A carrier's 47 kg battery stands on two steel tubes and needs something between, so that its painted case doesn't chafe or slide as the vehicle shakes. Each tube is 40 mm wide with corners rounded to 4 mm, and the battery covers 330 mm of its length. From the middle of that length, hold-down straps stand on the tube from ±166 mm outward. The bay is closed but can be damp and warm, and a threshold triples the load. The battery is lifted in and out from above. Sixty pads a year are needed, and the gap kept for them is 3 mm.

The pad has to grip, give a little and outlast damp, so I cut it from 3 mm EPDM sheet and glue it to the tube, where it stays when the battery is lifted out.

It is 32 mm wide, which is the flat part of the tube between its rounded corners; anything wider would hang over the edge and peel. Its length is 320 mm. It ends 5 mm inside the battery at each end, and 6 mm short of the straps, so they stand on the powder-coated tube itself and not on rubber.

Half the battery's weight on 32 x 320 mm is 231 N / 10,240 mm² = 0.02 MPa, and 0.07 over a threshold. That is low for rubber, so the pad keeps its thickness and the straps stay tight. The corners are rounded to 3 mm so that they don't lift.

CAD program (CadQuery, mm):

```python
"""Battery pad."""

import cadquery as cq

TUBE = 40
TUBE_R = 4
BATTERY = (540, 330, 236)
PAD_T = 3

result = (
    cq.Workplane("XY")
    .box(TUBE - 2 * TUBE_R, BATTERY[1] - 10, PAD_T, centered=(True, True, False))
    .edges("|Z")
    .fillet(3)
)
```
